Background: a drone's 6 kg battery is lowered into its bay by hand, many times a day, and must meet an upright plug without searching for it. One guide on each side wall steers it.

Requirements, from a datum at the wall's mid-height, in line with the runner's middle, y up:
- The pack's runner is 38 mm wide and travels between 6 and 14 mm off the wall.
- The runner comes to rest with its lower end at y −55.
- The pack's latch, 24 mm wide and 8 mm high, springs outward at y 28 and must find a hold there. The wall itself ends at y 20.
- Two M5 threads in the wall, at x ±10, y −7.
- Hard landing at 3 g: about 90 N down on each guide.
- Dust, rain, gloved hands.
- 40,000 a year, the same part left and right.

Steering, stopping and latching can all be done by one plate with ribs, so it is a moulding in PA6-GF30, which stands the daily rubbing.

The plate is 104 mm high and 3 mm thick, 48 mm wide below and 56 mm at the mouth. Two ribs stand 40 mm apart and reach 14 mm from the wall, which gives the runner 1 mm of play a side. Their upper ends slope back by 12 mm. That leads the runner off the wall, but along the wall a gloved hand would have to find a mouth as narrow as the channel to within 1 mm. So the ribs splay by 4 mm each from y 7 to y 24 and stay so to their ends: the mouth is 48 mm wide, with 5 mm a side.

A cross rib at the bottom stops the runner. With 90 N some 6 mm above its root, a rib 42 mm wide and 3 mm thick sees about 9 MPa. The latch snaps into a window of 26 × 10 mm, above the wall's edge, where there is room behind the plate.

The screws' button heads end below 6 mm, under the runner. Ribs, window and holes all face one way, so the mould needs no slides, and symmetry lets one part serve both sides. Corners at the ribs' feet have 1.5 mm radii; the upright ones, where the cross rib meets the other two, are sharp.

CAD program (build123d, mm):

```python
"""Battery guide. z points into the bay, y upward. The pack's runner slides between the two ribs, and its latch springs into the window."""

import math
from build123d import *

CUT, KEEP, UP = Mode.SUBTRACT, Mode.INTERSECT, (0, 0, 1)
DRAFT = 1.5
CLEAR = {3: 3.4, 3.5: 3.9, 4: 4.5, 5: 5.5, 6: 6.6}  # ISO 273 medium
ARM_Z = 450
RAIL_Y = {"front": -270, "rear": 172}
STUB_SCREWS, STUB_SCREW_Z = (10, 30, 62), 443  # steps in from the wall's rear end, and height; the guide's screws take the first two steps
GUIDE_Y, GUIDE_T, GUIDE_WINDOW = 152, 3, (-13, 13, 23, 33)
GUIDE_SCREWS = [(RAIL_Y["rear"] - step - GUIDE_Y, STUB_SCREW_Z - ARM_Z) for step in STUB_SCREWS[:2]]
BLEND = 1.5
SPLAY, SPLAY_Y = 4, (7, 24)  # each rib steps outward by this much between these heights, to widen the mouth


def lean(depth, angle):
    """How far a face at this angle moves over this depth."""
    return abs(depth) * math.tan(math.radians(angle))


def oblong(x0, x1, y0, y1, radius):
    return [(x1, y0, radius), (x1, y1, radius), (x0, y1, radius), (x0, y0, radius)]


def outline(corners, z=0, inset=0, plane=Plane.XY):
    """A face through corners (x, y, radius), anticlockwise, drawn in by inset. z is its height, or a function of y for a sloping face."""
    flat = [Vector(c[0], c[1]) for c in corners]
    points, radii = [], []
    for k, p in enumerate(flat):
        a, b = (p - flat[k - 1]).normalized(), (flat[(k + 1) % len(flat)] - p).normalized()
        q = p + Vector(-a.Y - b.Y, a.X + b.X) * (inset / (1 + a.dot(b)))
        points.append(plane.from_local_coords((q.X, q.Y, z(q.Y) if callable(z) else z)))
        radius = corners[k][2] if len(corners[k]) > 2 else 0
        radii.append(radius and max(radius - inset * math.copysign(1, a.cross(b).Z), 0.4))
    turns = []
    for k, (p, radius) in enumerate(zip(points, radii)):
        a, b = (points[k - 1] - p).normalized(), (points[(k + 1) % len(points)] - p).normalized()
        half = math.radians(a.get_angle(b)) / 2
        reach = radius / math.tan(half)
        turns.append([p + a * reach, p + (a + b).normalized() * (radius / math.sin(half) - radius), p + b * reach] if radius else [p])
    edges = []
    for k, turn in enumerate(turns):
        edges.append(Edge.make_line(turns[k - 1][-1], turn[0]))
        if len(turn) > 1:
            edges.append(Edge.make_three_point_arc(*turn))
    return Face(Wire(edges))


def drafted(corners, z0, z1, draft=DRAFT, inset=0, plane=Plane.XY):
    """Two sections for a loft that narrows from z0 to z1."""
    return [outline(corners, z0, inset, plane), outline(corners, z1, inset + lean(z1 - z0, draft), plane)]


def creases(shape, inside=True):
    """The sharp inside corners of a solid, or its sharp outside corners."""
    normals = {}
    for face in shape.faces():
        for edge in face.edges():
            normals.setdefault(edge, []).append(face.normal_at(edge @ 0.5))
    return ShapeList(edge for edge, pair in normals.items() if pair[0].get_angle(pair[-1]) > 8 and (pair[0].cross(pair[-1]).dot(edge % 0.5) < 0) == inside)


def mirrored(corners):
    return [(-x, *rest) for x, *rest in reversed(corners)]


def splayed(x, y0, y1, radius):
    """Corners up a line at x that steps outward toward the mouth."""
    return [(x, y0, radius), (x, SPLAY_Y[0], 10), (x + SPLAY, SPLAY_Y[1], 10), (x + SPLAY, y1, radius)]


plate = splayed(24, -62, 42, 4)
plate += mirrored(plate)
right = [splayed(21.5 + half, y0, y1, 0.5) + splayed(21.5 - half, y0, y1, 0.5)[::-1] for half, y0, y1 in ((1.5, -59, 39), (1.2, -58.5, 27))]  # foot and crest
ribs = [[outline(foot, GUIDE_T), outline(crest, 14)] for foot, crest in (map(mirrored, right), right)]
with BuildPart() as part:
    for rib in (*ribs, drafted(oblong(-21, 21, -58, -55, 0), GUIDE_T, 13)):
        with BuildPart() as blended:
            extrude(outline(plate, 0, -2 * BLEND), GUIDE_T, UP)
            loft(rib)
            fillet(creases(blended), BLEND)
    loft(drafted(plate, 0, 15), mode=KEEP)
    loft(drafted(oblong(*GUIDE_WINDOW, 1.5), GUIDE_T, 0), mode=CUT)
    with Locations(*GUIDE_SCREWS):
        Hole(CLEAR[5] / 2)

result = part.part
```
